- Keeps a keyed drive wheel from sliding off the end of its axle.
- Axle: 20 mm, with an M8 thread in its end. The end face is the datum.
- Wheel: an aluminium hub with a 20 mm bore. Its end face is 48 mm across and lies 0.3 mm behind the datum.
- Outside: an M8 screw with a washer 24 mm wide and 2 mm thick.
- Load: up to 600 N of side thrust from the hub. The screw's clamping force must not go into the hub.
- Wet and dirt reach it.
- 40 a year.

The screw should pull this piece against the steel axle and leave the hub free, so a flat disc is enough. It seats on the axle's end, and the 0.3 mm behind it stays as the wheel's play.

At 44 mm across it overlaps the 20 mm bore by 12 mm all round and stays inside the hub's face. If the hub pushes on the very rim with 600 N, the lever to the washer's edge is 10 mm. That is 6 N m on a ring 75 mm round. At 4 mm thickness it has 200 mm³, so the stress is 30 MPa.

It is laser-cut from S235 with a 9 mm hole, and zinc-plated against the wet. Both faces are the same, so it can't be fitted the wrong way round.

CAD program (build123d, mm):

```python
"""End disc."""

from functools import cache
from build123d import *

CLEAR = {3: 3.4, 4: 4.5, 5: 5.5, 6: 6.6, 8: 9, 10: 11}  # clearance holes
END_DISC_D = 44
END_DISC_T = 4
LOW = (Align.CENTER, Align.CENTER, Align.MIN)


@cache
def make_ring(bore, outside, height):
    """Washers, sleeves and the like."""
    with BuildPart() as ring:
        Cylinder(outside / 2, height, align=LOW)
        Cylinder(bore / 2, height, align=LOW, mode=Mode.SUBTRACT)
    return ring.part


result = make_ring(CLEAR[8], END_DISC_D, END_DISC_T)
```
